- Holds a culture unit of about 90 g on a walker's hub. The unit is pressed on and pulled off by hand, and must not rock.
- Datum: the hub's flat top and axis. The hub is a pentagon, 20.65 mm from axis to side, with a well 17.5 mm from axis to side and 2 mm corners.
- The unit's rigid socket has sides 20.35 mm from the axis. Its mouth is 4 mm up and its floor 12 mm up. A ring stands 0.4 mm inward at 8 mm up.
- A key 8 mm wide hangs 7.5 mm down from the socket's floor in the corner at heading 18 degrees, from 16 mm outward.
- A 4 mm air tube leaves at heading 126, 5 mm up. Its fitting reaches 14 mm from the axis. The socket's wall has a notch for the tube, 5 mm wide and open downward, whose round top is 7.5 mm up.
- Five a year, bonded to the hub for good.

Grip without play or tools calls for a soft piece in the rigid socket. The plug is printed in silicone urethane of 3 MPa, with sides 20.65 mm from the axis like the hub's. The socket therefore squeezes each by 0.3 mm, and by 0.7 mm at the ring. In a wall 5.6 mm thick that is 5 and 12% at most: nothing backs the wall from within, so it also gives inward. The force to pull it off is still to be measured.

It is 15 mm high: a 3 mm spigot sits in the hub's well with 0.1 mm for the bond, and the other 12 mm reach the socket's floor, which keeps the unit level. The middle is open to 15 mm from the axis, clear of the air fitting.

A slot 3.4 mm wide holds the 4 mm tube like a grommet; a second slot, 5 mm wide, opens the side at 198 degrees. The keyway has 0.2 mm of play. Printed on its spigot, the plug keeps its gripped faces free of support marks.

The part in build123d (millimetres):

```python
"""Plug. Its origin is on the hub's axis at the spigot's underside, 3 mm below the hub's top, and z points up.
HUB_HEIGHT and TUBE_HEIGHT count from the hub's underside."""

import math
from build123d import *

SIDES = 5
STEP = 360 / SIDES
FRONT = 270  # heading of the front leg; the others follow anticlockwise
GRIP_LEG = 3  # the back left leg has the gripping foot, and the air comes in above it
BOND = 0.1  # glue line
LEAD_IN = 0.5
HUB_SIDE, HUB_HEIGHT, HUB_CORNER = 30, 25.5, 1
HUB_FACE = HUB_SIDE / 2 / math.tan(math.radians(STEP / 2))
WELL_FACE = 17.5
TUBE_HEIGHT = 30.5
PLUG_HEIGHT, PLUG_SPIGOT, PLUG_OPENING = 15, 3, 15
NOTCH_WIDTH = 5
TUBE_NOTCH = 3.4  # grips the tube like a grommet
KEY_HEADING, KEY_WIDTH, KEY_DEPTH, KEY_PLAY = 18, 8, 7.5, 0.2  # fills one corner of the socket: turned wrongly, the module stops well above the air tube
FLANGE_SIDE = 46
FLANGE_FACE = HUB_FACE * FLANGE_SIDE / HUB_SIDE
PLUG_Z = HUB_HEIGHT - PLUG_SPIGOT
HEADINGS = [FRONT + STEP * k for k in range(SIDES)]
AIR_HEADING = HEADINGS[GRIP_LEG]
OUTWARD = (Align.MIN, Align.CENTER, Align.MIN)


def pentagon(face, corner, turn=0):
    """A pentagon with one side toward -y, face from its centre."""
    with BuildSketch() as outline:
        RegularPolygon(face, SIDES, major_radius=False, rotation=90 + turn)
        fillet(outline.vertices(), corner)
    return outline.sketch


def notch(heading, z, way, width=NOTCH_WIDTH):
    """A round-ended slot for the air tube through one side of a pentagon, open upward (1) or downward (-1)."""
    with BuildPart() as cutter:
        with BuildSketch(Plane(Rot(0, 0, heading) * Plane.YZ.location)):
            with Locations((0, z + way * PLUG_HEIGHT / 2)):
                SlotCenterToCenter(PLUG_HEIGHT, width, rotation=90)
        extrude(amount=FLANGE_FACE)
    return cutter.part


with BuildPart() as plug:
    extrude(pentagon(WELL_FACE - BOND, 2), PLUG_SPIGOT)
    extrude(Plane.XY.offset(PLUG_SPIGOT) * pentagon(HUB_FACE, HUB_CORNER), PLUG_HEIGHT - PLUG_SPIGOT)
    for end in (0, -1):
        chamfer(plug.faces().sort_by(Axis.Z)[end].edges(), LEAD_IN)
    extrude(pentagon(PLUG_OPENING, 2), PLUG_HEIGHT, mode=Mode.SUBTRACT)
    for heading, width in ((AIR_HEADING, TUBE_NOTCH), (AIR_HEADING + STEP, NOTCH_WIDTH)):
        add(notch(heading, TUBE_HEIGHT - PLUG_Z, 1, width), mode=Mode.SUBTRACT)
    with Locations(Rot(0, 0, KEY_HEADING) * Pos(0, 0, PLUG_HEIGHT - KEY_DEPTH - KEY_PLAY)):  # keyway
        Box(HUB_SIDE, KEY_WIDTH + 2 * KEY_PLAY, PLUG_HEIGHT, align=OUTWARD, mode=Mode.SUBTRACT)

result = plug.part
```
